At the tail of a quadcopter, one part holds the battery connector and the video antenna's socket. Crews pull the battery plug with 40 N and push it in with 100 N, often crooked, and the antenna gets knocked. 10,000 a year.

Datum: the antenna socket's axis, x across, y up the face, z outward, in mm.
- Antenna socket: 6.35 thread through the part, flange behind at z = −2.5, M2 screws at x = ±6. Its nut needs the space outside z = 2.2.
- Battery connector: centred at y = 15.3, body 15.6 × 8.2 with 2.6 chamfers at the +x end. Its flange is behind at z = −2.5, and M2 × 16 screws come from outside at x = ±10.4 into its 2 thick flange.
- Side cheeks: inner faces at x = ±13.2. Each has pockets 1.8 deep: y = −4 to 4, z = −2.5 to −0.9, and y = 10.6 to 19.5, z = −2.5 to 9.5. A 1.7 tapping screw enters through each at y = 12.4, z = 7.

Crooked plugging and knocks on the antenna would crack a stiff part, so I mould this one in TPU and let it give.

The antenna socket needs a thin wall for its nut, 2.5 mm here. Round the battery connector the part grows to a block 14.5 mm deep, which supports the connector's body along its length. The pocket copies the chamfered end, so the connector can't go in the wrong way round.

Pulling the plug draws the connector's flange against the block. Pushing loads the two M2 heads: 100 N on 2 × 8.8 mm² is 5.7 MPa, which TPU should bear, though I would test it. The heads sit in recesses 0.5 mm deep, so the screws reach through the flange.

Tongues at both ends fill the cheeks' pockets and carry the plug's forces. The side screws only keep the cheeks on. Their 1.4 mm pilot holes are 5.6 mm deep and stop 1.6 mm short of the connector.

The model, in build123d:

```python
"""Tail holder."""

import math
from build123d import *

M2_HOLE = 2.2
TAIL_X = 13.2
TAIL_PILOT = 1.4
SMA_SCREW = 6
HOLDER_T, HOLDER_H = 2.5, 12
HOLDER = [(-6.3, -HOLDER_T), (22.4, -HOLDER_T), (20.8, HOLDER_H), (9.8, HOLDER_H), (7, 0), (-6.3, 0)]
TONGUES, TONGUE_L = ((-4, 4, 1.6), (10.6, 19.5, 12)), 1.8  # from y, to y, height: the holder's ends, let into the cheeks
HOLDER_SCREW, HOLDER_PILOT_L = (12.4, 7), 5.6  # through each cheek into the holder
XT60_AT = 15.3
XT60_W = 15.6
XT60_T = 8.2
XT60_SCREW = 10.4
XT60_SINK = 0.5
ON_BASE = (Align.CENTER, Align.CENTER, Align.MIN)
SIDES = (1, -1)


def outline(corners):
    """A face in XY inside the corners (x, y, radius)."""
    points, turns = [Vector(c[0], c[1]) for c in corners], []
    for k, p in enumerate(points):
        back, on = (points[k - 1] - p).normalized(), (points[(k + 1) % len(points)] - p).normalized()
        half, r = math.radians(back.get_angle(on)) / 2, corners[k][2] if len(corners[k]) > 2 else 0
        turns.append((p + back * r / math.tan(half), p + (back + on).normalized() * (r / math.sin(half) - r), p + on * r / math.tan(half)) if r else (p,))
    edges = []
    for turn, following in zip(turns, turns[1:] + turns[:1]):
        edges += [Edge.make_three_point_arc(*turn)] if len(turn) > 1 else []
        edges += [Edge.make_line(turn[-1], following[0])] if (turn[-1] - following[0]).length > 1e-5 else []
    face = Face(Wire(edges))
    return face if face.normal_at().Z > 0 else -face


def pair(*points):
    return [(side * x, y) for x, y in points for side in SIDES]


def tongues():
    """The holder's two ends, which fill the cheeks' pockets."""
    with BuildPart() as ends:
        for start, end, height in TONGUES:
            with Locations((0, (start + end) / 2, -HOLDER_T)):
                Box(2 * (TAIL_X + TONGUE_L), end - start, height, align=ON_BASE)
    return ends.part


def xt60_section(grow=0.0):
    """The chamfered end is minus. It lies toward the holder's +x, which is the aircraft's right."""
    w, t = XT60_W / 2 + grow, XT60_T / 2 + grow
    return Pos(0, XT60_AT) * outline([(-w, t, 0.4), (-w, -t, 0.4), (w - 2.6, -t, 0.4), (w, 2.6 - t, 0.4), (w, t - 2.6, 0.4), (w - 2.6, t, 0.4)])


with BuildPart() as holder:
    extrude(Plane.YZ * outline(HOLDER), TAIL_X, both=True)
    add(tongues())
    with Locations(*[(side * (TAIL_X + TONGUE_L), *HOLDER_SCREW) for side in SIDES]):
        Cylinder(TAIL_PILOT / 2, 2 * HOLDER_PILOT_L, rotation=(0, 90, 0), mode=Mode.SUBTRACT)
    extrude(xt60_section(), HOLDER_H, both=True, mode=Mode.SUBTRACT)
    Hole(6.5 / 2)
    with Locations(*pair((SMA_SCREW, 0), (XT60_SCREW, XT60_AT))):
        Hole(M2_HOLE / 2)
    with Locations(*[(x, y, HOLDER_H) for x, y in pair((XT60_SCREW, XT60_AT))]):
        Hole(4.2 / 2, XT60_SINK)

result = holder.part
```
